A toy robot's left shoulder is a hollow pod in two halves, front and back, that closes round the torso's crank and the arm's eye. You have the front half.

x runs outward along the swing axis from the torso's side at x = 0, y is up square to it, and z forward from the seam. The crank ends in an 8 mm peg with a flange 12.4 mm across, from x = 2.1 to 4. The pod must turn on it by hand. The arm's eye is 13.2 mm across and 13 mm long, centred on (11, -3) with its axis along z and a 4.5 mm bore. Its stem, 12.4 mm thick, hangs 94.7° below the x axis and lifts outward by 70°, where it must stop.

The lifted arm needs 11 N·mm of friction. Use our stock pad: silicone of 60 Shore A, 3 mm across, 4 mm long, squeezed 0.9 mm. One 2 × 6 mm tapping screw, driven from behind, holds the halves together. Someone will pull the arm with 90 N. Plan for 200,000 a year.

One post can do three jobs here: it is the arm's pivot, it takes the screw, and it ties the halves together. It is 4 mm thick at its end, runs from this half through the eye's 4.5 mm bore and stops 7.5 mm behind the seam. With 90 N spread along the eye it bends with about 90 × 13.5 / 8 = 150 N·mm, or 25 MPa, which ABS bears.

A half bore of 8.2 mm in the inner wall lies on the peg, with the flange behind that wall, so the pod turns but can't come off.

The opening below is cut to the stem's two end positions; its edges are the stops at 0 and 70°. The pad sits in a socket 4.2 mm from the lift axis and presses on the eye's end. The socket grips 2.2 mm of its length, so the 1.8 mm that stands out takes all the squeeze. The back half's screw tube stops the eye within 0.1 mm, and at least 0.7 mm of squeeze remains. At 3.6 MPa for this rubber that gives 3.6 × 7.1 × 0.7 / 1.8 = 10 N or more, so at least 40 N·mm at a friction of 1, which holds the arm.

It is injection moulded with 1.6 mm walls. A dowel and a short lip line up the back half. The outside carries a panel in two shallow steps.

The model, in CadQuery:

```python
"""Left pod front."""

import math
import cadquery as cq

WALL = 1.6
SEAM = 0.1  # each rim stands this far off the middle: screwed halves seat on their bosses and show a shadow line
LIP_IN, LIP_L = 0.9, 0.8  # behind that line the lip of one half laps a rebate in the other
UNDER, OVER = -1, 45  # forms and cuts begin under the seam and end over the crown
DRAFT = 1.2
PIN_DRAFT = 0.55
SHUT_OFF = 3.2
SNUG = 0.2
GRIP = 0.06
PAD_D, PAD_L, PAD_SQUEEZE = 3, 4, 0.9  # a rubber pad presses on each posed joint
PILOT_D, PILOT_L = 1.6, 5.8
BOSS_D = 4
DOWEL_D, DOWEL_L, DOWEL_POST = 1.8, 2.5, 3.9
SHOULDER_TILT = 18
LIFT_AT, ARM_SPREAD, LIFT_MAX = (11, -3), 13.3, 70
POD_FACE = 0.15
POD = [(-15.6, 0, 5, 7.6), (-11.8, 3, 13.8, 11.6), (-4, 1.5, 23.6, 14), (4, 4, 23.9, 14), (9.8, 1.5, 23, 11.4), (13.2, 2, 15.5, 8), (15.4, 0, 6, 4)]
POD_PANEL = [(1.8, -11.6), (10, -8), (17.8, -2.6), (18.6, 6.8), (10, 9.6), (1.8, 10.2)]
POD_STEP = [(1.2, -12.6), (10.4, -8.8), (18.8, -3), (19.6, 7.8), (10.2, 11), (1.2, 11.6)]
POD_CREST = [(0.9, 10), (21, 9), (14.6, 16.4), (0.9, 15.9)]
POD_SCREWS, POD_DOWELS = [(*LIFT_AT, 7.5)], [(11, 8.6)]
SWING_D, SWING_FLANGE = 8, (12.4, 2.1, 4)
HUB_L = 13
STEM_D = 12.4
LIFT_PAD = (LIFT_AT[0] + 4.2, LIFT_AT[1], HUB_L / 2)


def tan(degrees):
    return math.tan(math.radians(degrees))


def polar(radius, degrees, about=(0, 0)):
    return about[0] + radius * math.cos(math.radians(degrees)), about[1] + radius * math.sin(math.radians(degrees))


def eased(lines, easing):
    """These polylines with each corner eased over that distance, as the poles of chains of parabolas: start, pole, knot, pole, ... end."""
    steps = [sum((line[i + 1] - line[i]).Length for line in lines) / len(lines) for i in range(len(lines[0]) - 1)]
    places = [(0, 0)]
    for i, step in enumerate(steps):
        first, last = (min(e / step, 0.5) if 0 < k < len(steps) else 0 for k, e in ((i, easing[i]), (i + 1, easing[i + 1])))
        straight = (1 - first - last) * step > 0.6 or not (first and last)
        places += [(i, first)] * bool(first) + [(i, (first + 1 - last) / 2), (i, 1 - last)] if straight else [(i, first / (first + last))]
        places += [(i, 1)] * bool(last)
    return [[line[i] + (line[i + 1] - line[i]) * t for i, t in places] for line in lines]


def inset_net(net, inset):
    """The net of a form, moved inward, and carried on under the seam."""
    normals = {(i, j): (net[i + 1][j + 1] - net[i][j]).cross(net[i + 1][j] - net[i][j + 1]).normalized() for i in range(len(net) - 1) for j in range(len(net[0]) - 1)}
    rows = []
    for i, row in enumerate(net):
        moved = []
        for j, point in enumerate(row):
            near = [normals[k] for k in ((i, j), (i - 1, j), (i, j - 1), (i - 1, j - 1)) if k in normals]
            way = sum(near, cq.Vector()).normalized()
            moved.append(point - way * (inset * len(near) / sum(way.dot(n) for n in near)))
        for end, beside in ((0, 1), (-1, -2)):
            run = row[end] - row[beside]
            moved[end] = moved[beside] + run * ((UNDER - moved[beside].z) / run.z)
        rows.append(moved)
    return rows


def section(poles):
    """A closed outline: a chain of parabolas from seam to seam, and the chord under it."""
    arch = [cq.Edge.makeBezier(list(poles[k:k + 3])) for k in range(0, len(poles) - 1, 2)]
    return cq.Wire.assembleEdges([*arch, cq.Edge.makeLine(poles[-1], poles[0])])


def band(first, middle, last):
    """The parabolic patches over three rows of poles."""
    sections = [
        section([a * (1 - t) ** 2 + b * (2 * t * (1 - t)) + c * t ** 2 for a, b, c in zip(first, middle, last)])
        for t in (0, 0.25, 0.5, 0.75, 1)
    ]
    faces = cq.Solid.makeLoft(sections).Faces()
    return [f for f in faces if f.geomType() != "PLANE" and f.Center().z > UNDER + 0.01]


def form(rows, corners, inset=0.0):
    """Half of a sculpted body, lofted up y through rows (height, easing, [(x, z), ...] from seam to seam); corners eases the corners of each row.
    inset gives the room inside it."""
    net, easing = inset_net([[cq.Vector(x, y, z) for x, z in points] for y, _, points in rows], inset), [row[1] for row in rows]
    for way, level in zip((1, -1), (rows[0][0], rows[-1][0])):
        def height(p):
            return way * (p.y - level) - inset - p.z * tan(DRAFT)
        kept = next(i for i in range(1, len(net)) if min(map(height, net[i])) > 0.5)
        edge = []
        for line in zip(*net):
            a, b = next((a, b) for a, b in zip(line, line[1:]) if height(b) > 0)
            edge.append(a + (b - a) * (height(a) / (height(a) - height(b))))
        net, easing = [edge, *net[kept:]][::-1], [0, *easing[kept:]][::-1]
    lines = eased(list(zip(*eased(net, [0, *corners, 0]))), easing)
    poles = list(zip(*lines))
    patches = [face for i in range(0, len(poles) - 1, 2) for face in band(*poles[i:i + 3])]
    rims = [e for face in patches for e in face.Edges() if e.Center().z < UNDER + 1e-4]
    chords = [cq.Edge.makeLine(row[0], row[-1]) for row in (poles[0], poles[-1])]
    base = cq.Face.makeFromWires(cq.Wire.combine([*rims, *chords], 1e-5)[0])
    ends = [cq.Face.makeFromWires(section(row)) for row in (poles[0], poles[-1])]
    shell = cq.Shell.makeShell([*patches, base, *ends])
    return cq.Workplane(obj=cq.Solid.makeSolid(shell).fix())


def ring(points, z, grow=0.0, radius=0.0):
    """An outline at level z, grown all round, with round corners."""
    corners = [cq.Vector(*p) for p in points]
    hand = math.copysign(1, sum(a.cross(b).z for a, b in zip(corners, corners[1:] + corners[:1])))
    ways = [(b - a).normalized() for a, b in zip(corners, corners[1:] + corners[:1])]
    outs = [cq.Vector(w.y, -w.x, 0) * hand for w in ways]
    corners = [c + (outs[i - 1] + outs[i]) * (grow / (1 + outs[i - 1].dot(outs[i]))) for i, c in enumerate(corners)]
    corners = [cq.Vector(c.x, c.y, z) for c in corners]
    if not radius:
        return cq.Wire.makePolygon(corners, close=True)
    arcs = []
    for before, corner, after in zip(corners[-1:] + corners, corners, corners[1:] + corners[:1]):
        a, b = (before - corner).normalized(), (after - corner).normalized()
        half = a.getAngle(b) / 2
        reach = min(radius / math.tan(half), 0.45 * (before - corner).Length, 0.45 * (after - corner).Length)
        arcs.append(cq.Edge.makeThreePointArc(corner + a * reach, corner + (a + b).normalized() * (reach * (1 - math.sin(half)) / math.cos(half)), corner + b * reach))
    return cq.Wire.assembleEdges([edge for arc, onward in zip(arcs, arcs[1:] + arcs[:1]) for edge in (arc, cq.Edge.makeLine(arc.endPoint(), onward.startPoint()))])


def pad(points, z0, z1, grow=0.0, radius=0.0, bevel=0.0, draft=DRAFT, true_at=None):
    """An outline raised from z0 to z1, narrowing by the draft; it has its drawn size at true_at (z0 if not given). bevel breaks the far edge."""
    def level(z, less=0.0):
        run = (z - (z0 if true_at is None else true_at)) * math.copysign(1, z1 - z0)
        return ring(points, z, grow - less - run * tan(draft), radius)
    levels = [level(z0), level(z1 - math.copysign(bevel, z1 - z0)), level(z1, bevel)] if bevel else [level(z0), level(z1)]
    return cq.Workplane(obj=cq.Solid.makeLoft(levels, True))


def turned(profile, at):
    """A profile of (radius, height) revolved about an upright axis."""
    plane = cq.Plane(origin=(at[0], at[1], 0), xDir=(0.8, 0.6, 0), normal=(0.6, -0.8, 0))
    return cq.Workplane(plane).polyline(profile).close().revolve(360, (0, 0, 0), (0, 1, 0))


def post(at, d, z0, z1, draft=PIN_DRAFT):
    """A round boss or well, d across at z0, that widens toward z1."""
    return turned([(0, z0), (d / 2, z0), (d / 2 + abs(z1 - z0) * tan(draft), z1), (0, z1)], at)


def peg(at, d, z0, z1, draft=PIN_DRAFT, lead=0.0):
    """A round peg or hole, d across at z0, that narrows toward z1, with a lead-in at its tip."""
    r = d / 2 - abs(z1 - z0) * tan(draft)
    return turned([(0, z0), (d / 2, z0), *([(r, z1 - math.copysign(lead, z1 - z0))] if lead else []), (r - lead, z1), (0, z1)], at)


def relief(body, outline, radius=0.0):
    """What lies of a form within this outline: a raised panel."""
    return body.intersect(pad(outline, UNDER - 1, 30, radius=radius, true_at=15))


def pilot(at, mouth):
    """The hole that a screw cuts its thread in."""
    return peg(at, PILOT_D, mouth - 0.4, mouth + PILOT_L)


def dowel(at):
    return peg(at, DOWEL_D, 1, -DOWEL_L, lead=0.3)


def seam_bore(x0, x1, d):
    """A bore along the seam, as the core forms it: its ends lean, to shut off."""
    rod = cq.Workplane(cq.Plane(origin=(x0, 0, 0), xDir=(0, 0, -1), normal=(1, 0, 0))).circle(d / 2).extrude(x1 - x0)
    side = (d + 2) / 2
    outline = [(x0, -side), (x1, -side), (x1, side), (x0, side)]
    return rod.intersect(pad(outline, UNDER, d, draft=SHUT_OFF, true_at=UNDER - 0.5))


ARM_HANGS = -90 - (SHOULDER_TILT - ARM_SPREAD)  # the arm's direction in the pod


def pod(inset=0.0):
    return form([(y, e, [(POD_FACE, 0), (POD_FACE + 0.02 * w, 0.8 * w), (POD_FACE + min(2.4, 0.3 * a), w), (0.62 * a, 0.97 * w), (0.95 * a, 0.62 * w), (a, 0)]) for y, e, a, w in POD], [1, 1.2, 5, 3], inset)


def pod_lip():
    """The lip along the seam."""
    def prism(inset):
        base = pod(inset).faces("<Z").val()
        solid = cq.Solid.extrudeLinear(base, cq.Vector(0, 0, LIP_L + 0.5))
        return cq.Workplane(obj=solid.moved(cq.Location((0, 0, -LIP_L - UNDER))))
    within = cq.Workplane("XY", origin=(12.5, 8.5, 0)).box(35, 6, 4)
    return prism(LIP_IN).cut(prism(WALL + 0.3)).intersect(within)


def pod_skin():
    skin = (
        pod()
        .union(relief(pod(-0.35), POD_STEP, radius=3.6))
        .union(relief(pod(-0.7), POD_PANEL, radius=3))
        .union(pad(POD_CREST, UNDER, 3.4, radius=1, bevel=1, draft=4))
        .cut(cq.Workplane("XY", origin=(0, 0, SEAM - 25)).box(400, 600, 50))
        .union(pod_lip())
    )
    # What stands beyond the seam
    for s in POD_SCREWS:
        skin = skin.union(post(s, BOSS_D, -s[2], 1))
    for at in POD_DOWELS:
        skin = skin.union(dowel(at))
    return skin


def pod_room():
    side = STEM_D / 2 + 0.02
    down, up = polar(side, ARM_HANGS - 90, LIFT_AT), polar(side, ARM_HANGS + LIFT_MAX + 90, LIFT_AT)
    sweep = [LIFT_AT, down, polar(22, ARM_HANGS, down), polar(28, ARM_HANGS + LIFT_MAX / 2, LIFT_AT), polar(22, ARM_HANGS + LIFT_MAX, up), up]
    room = (
        pod(WALL)
        .union(pad(sweep, UNDER, HUB_L / 2 + 0.3, draft=SHUT_OFF, true_at=0))
        .union(seam_bore(-1, SWING_FLANGE[1] + 0.4, SWING_D + SNUG))
        .cut(post(LIFT_PAD, PAD_D + 1.8, LIFT_PAD[2] + 0.9, OVER))
        .union(peg(LIFT_PAD, PAD_D - GRIP, LIFT_PAD[2] - 0.3, LIFT_PAD[2] - PAD_SQUEEZE + PAD_L))
    )
    # Bosses and posts inside the half, with their holes
    for s in POD_SCREWS:
        room = room.cut(post(s, BOSS_D, -s[2], OVER))
    for at in POD_DOWELS:
        room = room.cut(post(at, DOWEL_POST, SEAM, OVER)).cut(dowel(at))
    for s in POD_SCREWS:
        room = room.union(pilot(s, -s[2]))
    return room


skin = pod_skin()
room = pod_room()

result = skin.cut(room)
```
